At each corner of a catamaran's frame this fitting hinges a hull to the end of a 25 mm square tube, so that the hull folds 90 degrees, keel inward. From the hinge axis, an M6 bolt, with y outboard and z up: the tube runs inboard and ends at y 9; an M6 clamp rod crosses it at y -25, and its lever and nut squeeze the fitting from both sides with 420 N; the hull's deck lies at z 7.5 and its flat wall at y 22.5, with M6 threads in the deck at y 40.5 and 138.5 and in the wall at z -23.5, whose screw is already started when the frame is lowered on. The joint sees 4.2 N m either way, salt water and sun, customers want four M6 threads on top, 25 by 50 mm apart, and 3,200 are made a year.

The shape is a top plate on the deck with two cheeks that hang beside the tube. At 3,200 a year it is injection moulded in PBT-GF30, which is stiff and takes up little water.

- The cheeks leave 25.25 mm for the tube at its top, and with draft 0.5 more at its bottom. A slit runs 38 mm into the plate from its inboard end and lets them close when the rod is tightened.
- The rod runs in curved slots of 25 mm radius. Their ends stop the folded position, and the plate resting on the tube stops the open one.
- The two deck screws stand 98 mm apart, so 4.2 N m puts only 43 N on them.
- The hole for the wall screw is open at the bottom, so it slides down over the started screw.

The plate is 14 mm high, but its skin is 3 mm. Triangular pockets along its sides and a hollow underside keep the sections thin. Four blind M6 inserts are moulded in on the customers' pattern.

CAD program (build123d, mm):

```python
"""Frame bracket."""

import functools
import math
from build123d import *

DRAFT = 1
FINE_DRAFT = 0.6
HULL_Y = 285
DEPTH = 376
INSERT_NECK = 0.85  # of the size across flats: the plastic keys into this groove of every hexagon insert
BAR = 25
BAR_Z = 368.5
BAR_PITCH = 25
BAR_HOLES = 22
BAR_PLAY = 0.25  # between the cheeks
PIVOT_Y = BAR_PITCH * (BAR_HOLES - 1) / 2
BRACKET_W, BRACKET_H, BRACKET_SKIN, BRACKET_RIB = 43, 14, 3, 2.4
BRACKET_NOSE, BRACKET_TAIL, CHEEK_R = -39.8, 149.5, 38.5
BRACKET_WALL_Y, BRACKET_DECK = HULL_Y - PIVOT_Y, DEPTH - BAR_Z
BRACKET_TOP = BRACKET_DECK + BRACKET_H
TAIL_SLOPE, TAIL_DROP = 14, 3
BACK_PLATE = 4
DECK_SCREWS, DECK_SCREW_SINK, SIDE_SCREW_Z = (40.5, 138.5), 3, -23.5
BRACKET_INSERTS = [(x, y) for x in (-12.5, 12.5) for y in (64.5, 114.5)]
PAYLOAD_INSERT = (9, 10, 8.5)  # across flats, length, thread depth
TRUSS_PITCH, TRUSS_DEPTH, CHEEK_POCKET = 23, 4, 5.5
FOLD = 90
M6_CLEAR = 6.6
LOW = (Align.CENTER, Align.CENTER, Align.MIN)


def tan(degrees):
    return math.tan(math.radians(degrees))


def rounded_polygon(corners):
    """A sketch through (x, y, corner radius)."""
    with BuildSketch() as shape:
        with BuildLine():
            Polyline(*[c[:2] for c in corners], close=True)
        make_face()
        for x, y, r in corners:
            if r:
                fillet(shape.vertices().sort_by_distance((x, y))[0], r)
    return shape.sketch


def turned(profile):
    """A solid of revolution about z through (radius, z)."""
    with BuildPart() as part:
        with BuildSketch(Plane.XZ):
            with BuildLine():
                Polyline(*profile, close=True)
            make_face()
        revolve(axis=Axis.Z)
    return part.part


def pin(d, z0, z1, draft=DRAFT):
    """A boss or a core pin, d across at z0, that narrows toward z1."""
    return turned([(0, z0), (d / 2, z0), (d / 2 - abs(z1 - z0) * tan(draft), z1), (0, z1)])


def drafted(sketch, z0, z1, draft=DRAFT):
    """A sketch at z0, drawn toward z1 with draft."""
    with BuildPart() as part:
        with BuildSketch(Plane.XY.offset(z0)):
            add(sketch)
        extrude(amount=z1 - z0, taper=draft)
    return part.part


def ring(bore, outside, z0, z1):
    return turned([(bore / 2, z0), (outside / 2, z0), (outside / 2, z1), (bore / 2, z1)])


def hexagon(af, z0, z1):
    with BuildPart() as part:
        with BuildSketch(Plane.XY.offset(z0)):
            RegularPolygon(af / 2, 6, major_radius=False)
        extrude(amount=z1 - z0)
    return part.part


def insert_room(size, proud=2):
    """The room of a hexagon insert with its groove."""
    af, length, _ = size
    with BuildPart() as room:
        add(hexagon(af, proud, -length))
        add(ring(INSERT_NECK * af, 2 * af, -0.65 * length, -0.4 * length), mode=Mode.SUBTRACT)
    return room.part


def clamp_slot(width):
    with BuildSketch() as slot:
        with BuildLine(mode=Mode.PRIVATE) as path:
            CenterArc((0, 0), BAR_PITCH, 180, FOLD)
        SlotArc(path.edge(), width)
    return slot.sketch


def tail_slope(below=0):
    """All that lies above the sloping end of the top plate, or so far below it, as seen from the side."""
    y, z = BRACKET_TAIL - TAIL_SLOPE, BRACKET_TOP - below
    return rounded_polygon([(y, z, 0), (y + 2 * TAIL_SLOPE, z - 2 * TAIL_DROP, 0), (y + 2 * TAIL_SLOPE, BRACKET_TOP + 1, 0), (y, BRACKET_TOP + 1, 0)])


def over_tail(below=0):
    with BuildPart() as wedge:
        with BuildSketch(Plane.YZ):
            add(tail_slope(below))
        extrude(amount=BRACKET_W, both=True)
    return wedge.part


def bracket_pockets():
    """The truss along the top plate and the pockets between the cheek's ribs, as seen from the side."""
    low, high = BRACKET_DECK + 2, BRACKET_TOP - 2
    with BuildSketch() as truss:
        for k in range(15):
            y = BRACKET_NOSE + 14 + k * TRUSS_PITCH / 2
            base, tip = (low, high - 0.8) if k % 2 else (high, low + 0.8)
            add(rounded_polygon([(y - 9.5, base, 0.7), (y + 9.5, base, 0.7), (y, tip, 0.7)][::1 if k % 2 else -1]))
        add(rounded_polygon([(BRACKET_NOSE + 2.6, low, 0.7), (BRACKET_NOSE + 11.9, low, 0.7), (BRACKET_NOSE + 2.6, high - 0.9, 0.7)]))
        add(tail_slope(2), mode=Mode.SUBTRACT)
    with BuildSketch() as cheek:
        edge, top = BRACKET_WALL_Y - 3, BRACKET_DECK - 0.5
        with Locations((edge, top)):
            Rectangle(edge + CHEEK_R - BRACKET_RIB, top + CHEEK_R - BRACKET_RIB, align=Align.MAX)
        with Locations((-CHEEK_R, -CHEEK_R)):
            Rectangle(CHEEK_R, CHEEK_R, align=Align.MIN, mode=Mode.SUBTRACT)
        with BuildSketch(mode=Mode.PRIVATE) as quadrant:
            Circle(CHEEK_R - BRACKET_RIB)
            Rectangle(CHEEK_R, CHEEK_R, align=Align.MAX, mode=Mode.INTERSECT)
        add(quadrant.sketch_local)
        add(clamp_slot(M6_CLEAR + 2 * BRACKET_RIB), mode=Mode.SUBTRACT)
        Circle(7.2, mode=Mode.SUBTRACT)
        for angle in (0, 180, 225, 270, 315):
            Rectangle(60, BRACKET_RIB, rotation=angle, align=(Align.MIN, Align.CENTER), mode=Mode.SUBTRACT)
    return truss.sketch, Sketch([f for f in cheek.faces() if f.area > 25])


def bar_gap():
    """The gap between the cheeks, which closes in on the bar's top."""
    depth = CHEEK_R + 1 + BAR / 2
    with BuildPart() as gap:
        with BuildSketch(Plane.XY.offset(-CHEEK_R - 1)):
            with Locations((0, BRACKET_WALL_Y - BACK_PLATE + 16 * tan(FINE_DRAFT))):
                Rectangle(BAR + BAR_PLAY + 2 * depth * tan(FINE_DRAFT), 80, align=(Align.CENTER, Align.MAX))
        extrude(amount=depth, taper=FINE_DRAFT)
    return gap.part


def cheek_slit():
    """Lets the cheeks close on the bar."""
    with BuildPart() as slit:
        with BuildSketch(Plane.XY.offset(BRACKET_TOP)):
            with Locations((0, -25)):
                SlotOverall(46, 5.4, rotation=90)
        extrude(amount=-10, taper=DRAFT)
    return slit.part


BRACKET_INSERT_PLACES = [Pos(x, y, BRACKET_TOP) * Rot(0, 0, 30) for x, y in BRACKET_INSERTS]


@functools.cache
def make_bracket(inserts=True):
    half, under = BRACKET_W / 2, BRACKET_TOP - BRACKET_SKIN
    lean = half * tan(FINE_DRAFT)
    truss, pockets = bracket_pockets()
    with BuildSketch() as hollow:  # under the top plate, between its ribs and bosses
        for y0, y1 in ((BRACKET_WALL_Y + 0.1, 63.3), (65.7, 88.3), (90.7, 113.3), (115.7, 146.2)):
            with Locations((0, (y0 + y1) / 2)):
                RectangleRounded(BRACKET_W - 2 * (TRUSS_DEPTH + 1.8), y1 - y0, 1.5)
        with Locations(*BRACKET_INSERTS):
            Circle(7, mode=Mode.SUBTRACT)
        with Locations(*[(0, y) for y in DECK_SCREWS]):
            Circle(6, mode=Mode.SUBTRACT)
    with BuildPart() as bracket:
        with BuildSketch(Plane.YZ):  # cheeks
            with BuildLine():
                Polyline((0, -CHEEK_R), (BRACKET_WALL_Y, -CHEEK_R), (BRACKET_WALL_Y, BRACKET_DECK + 1), (-CHEEK_R, BRACKET_DECK + 1), (-CHEEK_R, 0))
                RadiusArc((-CHEEK_R, 0), (0, -CHEEK_R), -CHEEK_R)
            make_face()
        extrude(amount=half, both=True, taper=FINE_DRAFT)
        with BuildSketch(Plane.XY.offset(BRACKET_DECK)):  # top plate
            add(rounded_polygon([(-half, BRACKET_NOSE + lean, 0), (0, BRACKET_NOSE, 0), (half, BRACKET_NOSE + lean, 0), (half, BRACKET_TAIL - 1, 10), (0, BRACKET_TAIL, 40), (-half, BRACKET_TAIL - 1, 10)]))
        extrude(amount=BRACKET_H)
        for sx in (1, -1):
            face = Plane.YZ.offset(sx * half)
            with BuildSketch(face):
                add(truss)
            extrude(amount=-sx * TRUSS_DEPTH, taper=DRAFT, mode=Mode.SUBTRACT)
            with BuildSketch(face):
                add(pockets)
            extrude(amount=-sx * CHEEK_POCKET, taper=DRAFT, mode=Mode.SUBTRACT)
            with BuildSketch(face):
                add(clamp_slot(M6_CLEAR))
                Circle(M6_CLEAR / 2 - 0.1)
            extrude(amount=-sx * 10, taper=FINE_DRAFT, mode=Mode.SUBTRACT)
        with Locations(*[(x, y, BRACKET_DECK) for x, y in BRACKET_INSERTS]):
            Cylinder(7, BRACKET_H, align=LOW)
        add(bar_gap(), mode=Mode.SUBTRACT)
        with BuildSketch(Plane.XY.offset(BAR / 2 - 0.5)):  # outboard, room for the tail of the bar as it swings; inboard, a hollow that only thins the plate
            for y0, y1 in ((-36, -19), (-16, 18)):
                with Locations((0, (y0 + y1) / 2)):
                    RectangleRounded(BAR + BAR_PLAY - 0.04, y1 - y0, 1)
        extrude(amount=under - BAR / 2 + 0.5, taper=FINE_DRAFT, mode=Mode.SUBTRACT)
        add(cheek_slit(), mode=Mode.SUBTRACT)
        with BuildSketch(Plane.XZ.offset(-BRACKET_WALL_Y - 1)):  # slot that slides over the side screw
            add(rounded_polygon([(-3.7, -CHEEK_R - 1, 0), (3.7, -CHEEK_R - 1, 0), (3.3, SIDE_SCREW_Z + 3.4, 3.2), (-3.3, SIDE_SCREW_Z + 3.4, 3.2)]))
        extrude(amount=8, mode=Mode.SUBTRACT)
        add(drafted(hollow.sketch, BRACKET_DECK, under) - over_tail(BRACKET_SKIN), mode=Mode.SUBTRACT)
        for y in DECK_SCREWS:
            add(Pos(0, y) * pin(18.6, under + 0.5, under - 2.5))
            add(Pos(0, y) * pin(14.4, BRACKET_TOP, BRACKET_TOP - DECK_SCREW_SINK), mode=Mode.SUBTRACT)
            add(Pos(0, y) * pin(M6_CLEAR + 0.3, BRACKET_TOP, BRACKET_DECK, FINE_DRAFT), mode=Mode.SUBTRACT)
        add(over_tail(), mode=Mode.SUBTRACT)
        if inserts:
            add([place * insert_room(PAYLOAD_INSERT) for place in BRACKET_INSERT_PLACES], mode=Mode.SUBTRACT)
    return bracket.part


result = make_bracket()
```
